A screen, camera and stop button sit in a head about a metre above the floor. This part carries the head on a low mobile robot and hides its cables. One each, 400 a year, painted white.

Its lower end, the datum, stands on a flat plate 10 mm thick. The head starts 596 mm higher. Two flat stays, 24 by 5 mm, reach 58 mm down inside the part against its left and right sides and carry the head. The head's plastic shell wraps the top 60 mm; its 5.6 mm pegs point inward from front and back, 58 mm either side of the middle, 14 and 46 mm below the top.

A cable bundle 8 mm thick, with plugs up to 20 mm, is drawn through. Between the robot's front and a carried rack there is 100 mm of depth.

Someone may lean on the head with 200 N, 228 mm above the top.

A closed tube is stiff and hides the cables, and an extrusion can bring its own screw ports. I saw 596 mm lengths from a 6063 profile, 150 by 45 mm, with 3.5 mm walls and 10 mm corners.

Four ports, 84 by 24 mm apart, run the full length with a 6.8 mm core. At the foot they are only tapped M8, 22 mm deep, so the mast needs no welded flange. Between the ports a channel about 68 mm wide stays free for cables and plugs.

Leaning on the head gives 200 × 0.824 = 165 N m at the foot. The walls alone have a section modulus of about 20,500 mm³ front to back, so the stress is near 8 MPa. The bolts and the plate below matter more.

At the top, eight 6 mm holes take the shell's pegs. Two countersunk M4 holes in each narrow side hold the stays.

The part in CadQuery (millimetres):

```python
"""Mast."""

import cadquery as cq

TAP_DRILL = {3: 2.5, 4: 3.3, 5: 4.2, 6: 5, 8: 6.8, 12: 10.2}
CLEAR = {3: 3.4, 4: 4.5, 5: 5.5, 6: 6.6, 8: 9}
SUNK_HEAD = 2.24  # diameters across

FRAME_T = 3
DECK_Z = 140
DECK_TOP = DECK_Z + FRAME_T
PEDESTAL_H = 101
MAST_W, MAST_D, MAST_R, MAST_TOP = 150, 45, 10, 850
MAST_WALL, MAST_PORTS, PORT_BOSS = 3.5, (84, 24), 16
FOOT_T = 10
FOOT_Z = DECK_TOP + PEDESTAL_H
MAST_Z = FOOT_Z + FOOT_T
MAST_L = MAST_TOP - MAST_Z
PEGS, PEG_HOLE, STAY_SCREWS = [(58, -14), (58, -46), (-58, -14), (-58, -46)], 6, [(0, -10), (0, -50)]  # heights are from the mast's top


def rounded_bar(width, depth, radius):
    return (
        cq.Workplane("XY")
        .box(width, depth, MAST_L, centered=(True, True, False))
        .edges("|Z")
        .fillet(radius)
    )


def mast_section():
    dx, dy = MAST_PORTS
    tube = rounded_bar(MAST_W, MAST_D, MAST_R).cut(
        rounded_bar(MAST_W - 2 * MAST_WALL, MAST_D - 2 * MAST_WALL, MAST_R - MAST_WALL)
    )
    bosses = cq.Workplane("XY").rarray(dx, dy, 2, 2).circle(PORT_BOSS / 2).extrude(MAST_L)
    webs = (
        cq.Workplane("XY")
        .rarray(dx, dy + PORT_BOSS / 2, 2, 2)
        .rect(PORT_BOSS, PORT_BOSS / 2)
        .extrude(MAST_L)
    )
    return tube.union(bosses).union(webs)


mast = (
    mast_section()
    .faces("<Z")
    .workplane(origin=(0, 0, 0))
    .rarray(*MAST_PORTS, 2, 2)
    .cboreHole(TAP_DRILL[8], 8, 22)
)
mast = mast.faces(">Y").workplane(origin=(0, 0, MAST_L)).pushPoints(PEGS).hole(PEG_HOLE)
for side in (">X", "<X"):
    mast = (
        mast.faces(side)
        .workplane(origin=(0, 0, MAST_L))
        .pushPoints(STAY_SCREWS)
        .cskHole(CLEAR[4], SUNK_HEAD * 4, 90, depth=2 * MAST_WALL)
    )

result = mast
```
